A rotor arm ends in a 60 × 4 mm aluminium tube, bonded into a socket. Two horizontal M6 bolts cross socket and tube 11 and 47 mm from the tube's tip. Something must back the tube wall from inside, so that the bolts neither crush it nor wear their holes. The rotors beyond the tip lift with up to 2,330 N, acting 117 mm outboard of the outer bolt. Two bundles of motor leads, each about 12 mm across, pass above and below the bolts and mustn't chafe. Sixty a year; the arm vibrates and stands in damp air.

What the joint lacks is wall thickness at the bolts, so a plain sleeve is enough. I turn it from 6061-T6 tube to 51.8 mm outside, which leaves 0.1 mm of adhesive all round in the 52 mm bore.

A 45 mm bore leaves 3.4 mm of wall. Suppose the bond fails and the bolts carry the bending alone. They are 36 mm apart, so the outer one takes 2,330 × 153 / 36 = 9,900 N. On tube and liner together that is 9,900 / (2 × 6 × 7.4) = 111 MPa of bearing pressure. On the tube alone it would be 206 MPa.

The bore also leaves 19.5 mm above and below each bolt, room for a 12 mm bundle. At 55 mm long, the sleeve runs 8 mm past the inner bolt's centre. The cross holes are 6.6 mm, and 1 mm chamfers keep its edges off the leads.

CAD program (CadQuery, mm):

```python
"""Tube liner."""

import cadquery as cq

BOND = 0.2
ARM_D = 60
ARM_WALL = 4
ARM_TIP = 1529
TIP_BOLT_X = (1482, 1518)
LINER_L, LINER_BORE = 55, 45
CLEARANCE = {3: 3.2, 4: 4.5, 5: 5.5, 6: 6.6, 8: 9, 10: 11}


liner = (
    cq.Workplane("XY")
    .circle((ARM_D - 2 * ARM_WALL - BOND) / 2)
    .circle(LINER_BORE / 2)
    .extrude(LINER_L)
    .edges("%CIRCLE")
    .chamfer(1)
)

bolt_holes = (
    cq.Workplane("XZ")
    .pushPoints([(0, ARM_TIP - x) for x in TIP_BOLT_X])
    .circle(CLEARANCE[6] / 2)
    .extrude(ARM_D, both=True)
)

result = liner.cut(bolt_holes)
```
